On a gantry's bridge, a cable chain feeds the cross carriage. Please design the guide in which its lower run lies and rolls.

Datum: x = 0 at mid-bridge, y = 0 on the chain's centre line, z = 0 on the steel housing floor that carries the guide. The chain is 140 mm wide and 60 mm high. Its fixed links end at x = 240, and the run goes toward −x from there. The bend's centre travels between x = −22 and x = −1,408, and its outside reaches 186 mm further toward −x. A vertical cover stands at y = −87; behind the chain there is free space.

The load is the chain with its cables and hoses, at up to 170 mm/s. Steel dust gets in. Volume: 20 a year.

A straight channel does this job, so one 3 mm S235 sheet is laser-cut, folded twice and painted. It welds to the steel floor.

Inside it is 146 mm wide, which gives the chain 3 mm each side: enough to roll freely, too little to snake. Outside it measures 152 mm, so its front wall stays 11 mm clear of the cover. The walls are 120 mm high, twice the chain's height, and still guide the links as they lift into the bend.

It runs from x = 230 to x = −1,650, a length of 1,880 mm. That starts 10 mm from the fixed links and ends 56 mm beyond the bend's furthest reach at x = −1,594. Both ends are open, so dust can be swept out.

The part in CadQuery (millimetres):

```python
"""Chain trough. Here x = 0 is its left end, which stands at x = -1650 from mid-bridge; y and z are the brief's."""

import cadquery as cq

SHEET = 3

CROSS_CHAIN = {"wide": 140, "high": 60, "link": 70, "radius": 156}
TROUGH_X = (-1650, 230)

length = TROUGH_X[1] - TROUGH_X[0]
width = CROSS_CHAIN["wide"] + 4 * SHEET
height = 120
radius = SHEET  # inside the folds

channel = (
    cq.Workplane("XY", origin=(0, 0, SHEET))
    .box(length, width - 2 * SHEET, height - SHEET, centered=(False, True, False))
    .edges("|X and <Z")
    .fillet(radius)
)

result = (
    cq.Workplane("XY")
    .box(length, width, height, centered=(False, True, False))
    .edges("|X and <Z")
    .fillet(radius + SHEET)
    .cut(channel)
)
```
